A lock's 3 V lithium cell slides into its bay sideways and has to meet a sprung terminal at each end. The same terminal serves both ends, so 24,000 are needed a year.

Datum: the underside of the circuit board above the bay.

- Board: 1.6 mm thick, with a plated slot 6.5 x 1 mm for each terminal.
- Cell: 17 mm across, axis 10.9 mm below the board, up to 34.5 mm long. Its plus pip is 5.6 mm across.
- The terminal's back stands 3.5 mm beyond the cell's end, close to a plastic wall that can support it.
- The way in through the bay's roof is 8 mm wide.
- The cell enters from below, toward the board, and is changed every two years or so.
- Current: up to about 0.4 A. Contact must survive door slams.

A terminal that is also its own spring calls for hard strip: stainless 301, 0.2 mm thick, blanked and bent, then nickel plated for soldering and low contact resistance.

It is 7 mm wide, which passes the 8 mm opening. At the top it narrows to a 6.2 mm tab, 1.8 mm long, which goes through the board's slot; the shoulders left beside it set the depth.

Below the board, a short straight root lies near the wall. From there the free leaf leans 29.5° toward the cell for 9.2 mm. The cell presses it back to about 22°, which puts its knee 10.9 mm below the board, right on the cell's axis, where it meets the pip. Past the knee the free tip turns back 25.5° for 5.5 mm, a lead-in for a cell coming from below.

Bends have a 1 mm inside radius, five times the strip's thickness, to spare the hard material. The leaf is formed further out than it sits, so that the cell preloads it. Formed at 22°, it would have its knee 3.5 mm out from the back, just where the cell's end lies. It would touch the longest cell without pressing on it, and miss a shorter one.

At 29.5°, with a bend of 55° at the knee, the free knee stands 4.6 mm out, 1.1 mm past the cell's end. As a cantilever 10.8 mm long, with a modulus of 190 GPa, the leaf presses on the longest cell with about 2.3 N. The stress is about 600 MPa at the tab, which hard 301 bears.

The model, in CadQuery:

```python
"""Cell contact, drawn as it is formed, before the cell presses it back.

x runs down from the board's underside, z from the contact's back toward the cell.
"""

import math
import cadquery as cq

STRIP = 0.2
CONTACT_W = 7
TAB_W = 6.2
TAB_L = 1.8
CONTACT_R = 1
CONTACT_ROOT = 2.4
CONTACT_LEAF = 9.2
CONTACT_TIP = 5.5
CONTACT_RISE = 29.5  # about 22 with the cell in place
CONTACT_FLARE = 25.5


def sin(angle):
    return math.sin(math.radians(angle))


def cos(angle):
    return math.cos(math.radians(angle))


def polar(r, angle):
    return cq.Vector(r * cos(angle), r * sin(angle))


def edge_at(point):
    return cq.selectors.NearestToPointSelector((point.x, 0, point.y))


# centre line of the strip
root = cq.Vector(CONTACT_ROOT, STRIP / 2)
CONTACT_KNEE = root + polar(CONTACT_LEAF, CONTACT_RISE)
tip = CONTACT_KNEE + polar(CONTACT_TIP, -CONTACT_FLARE)

# from the centre line to the upper face, along the mitre of each bend
root_up = polar(STRIP / 2 / cos(CONTACT_RISE / 2), 90 + CONTACT_RISE / 2)
knee_up = polar(
    STRIP / 2 / cos((CONTACT_RISE + CONTACT_FLARE) / 2),
    90 + (CONTACT_RISE - CONTACT_FLARE) / 2,
)
tip_up = polar(STRIP / 2, 90 - CONTACT_FLARE)

contact = (
    cq.Workplane("XZ")
    .polyline(
        [
            cq.Vector(-TAB_L, 0),
            root - root_up,
            CONTACT_KNEE - knee_up,
            tip - tip_up,
            tip + tip_up,
            CONTACT_KNEE + knee_up,
            root + root_up,
            cq.Vector(-TAB_L, STRIP),
        ]
    )
    .close()
    .extrude(CONTACT_W / 2, both=True)
)

# inside of the bends, then outside
contact = (
    contact.edges("|Y")
    .edges(edge_at(root + root_up) + edge_at(CONTACT_KNEE - knee_up))
    .fillet(CONTACT_R)
)
contact = (
    contact.edges("|Y")
    .edges(edge_at(root - root_up) + edge_at(CONTACT_KNEE + knee_up))
    .fillet(CONTACT_R + STRIP)
)

# leaves the solder tab
contact = contact.cut(
    cq.Workplane("XY")
    .pushPoints([(-TAB_L / 2, side * (CONTACT_W + TAB_W) / 2) for side in (1, -1)])
    .box(TAB_L, CONTACT_W, 2)
)

result = contact
```
